- Inner tube of a telescopic rod that carries a small mirror head in front of a laser table. A laser beam runs inside it.
- It slides in a sleeve of 50.2 mm bore, 117 mm long, and on into a fixed tube of 51 mm bore.
- Datum: the head end. At mid travel it is 122 mm ahead of the sleeve's mouth. Travel is 100 mm either way, by hand.
- An M6 key screw stands in the sleeve, 57 mm behind its mouth. It must stop the tube turning and end its travel. A thumb screw at 90 degrees to it clamps the tube.
- The head's plate is 12 mm thick with a 50.1 mm hole. The head weighs about 1 kg.
- The beam is 6.4 mm wide and runs 12 mm off the axis. Stray reflections are unwelcome.
- Six a year.

I saw this from drawn 6061 tube, 50 mm outside with a 3 mm wall. The sliding diameter doesn't quite come with the stock: such tube may be 0.1 mm over size, and hard anodising 0.05 mm thick adds another 0.05 mm, so at 50.15 mm it wouldn't enter the head's 50.1 mm hole. Any tube that measures over 49.95 mm must be skimmed to that size before anodising. The 44 mm bore leaves nearly 7 mm beside the beam's outer edge.

It is 390 mm long. Pulled fully out, it still fills the whole 117 mm of the sleeve and 51 mm of the tube behind, so the head doesn't droop more at full reach than the play allows. Bending hardly counts: 10 N on a 270 mm lever gives about 0.6 MPa, with the slot at the sleeve's mouth.

One slot, 6.2 mm wide, runs from 76 to 282 mm behind the head end, through one wall only. The 6 mm key screw slides in it, and its two round ends are the stops: 206 mm apart, they leave the screw exactly 200 mm of travel. The clamp bears on plain wall a quarter turn away. Hard anodising takes the rubbing, and its dark finish keeps stray light down.

The part in FreeCAD (millimetres):

```python
"""Slide tube, drawn upright: z runs back from the head end, and the slot faces +x."""

import FreeCAD as App
import Part
from FreeCAD import Vector

SIDES = (-1, 1)  # near, far
REAR = Vector(1, 0, 0)

ROD_WALL = 3
SLIDE_D = 50
SLIDE_L = 390
SLIDE_TRAVEL = 100
KEY_X = -400
HEAD_X = -579
KEY_SLOT_W, KEY_SLOT_Z = 6.2, [KEY_X - HEAD_X + side * (SLIDE_TRAVEL - 0.1) for side in SIDES]

tube = Part.makeCylinder(SLIDE_D / 2, SLIDE_L)
tube = tube.cut(Part.makeCylinder(SLIDE_D / 2 - ROD_WALL, SLIDE_L))

r = KEY_SLOT_W / 2
low, high = KEY_SLOT_Z
outline = Part.Wire([
    Part.LineSegment(Vector(0, r, low), Vector(0, r, high)).toShape(),
    Part.Arc(Vector(0, r, high), Vector(0, 0, high + r), Vector(0, -r, high)).toShape(),
    Part.LineSegment(Vector(0, -r, high), Vector(0, -r, low)).toShape(),
    Part.Arc(Vector(0, -r, low), Vector(0, 0, low - r), Vector(0, r, low)).toShape(),
])
slot = Part.Face(outline).extrude(REAR * SLIDE_D)

result = tube.cut(slot)
Part.show(result)
```
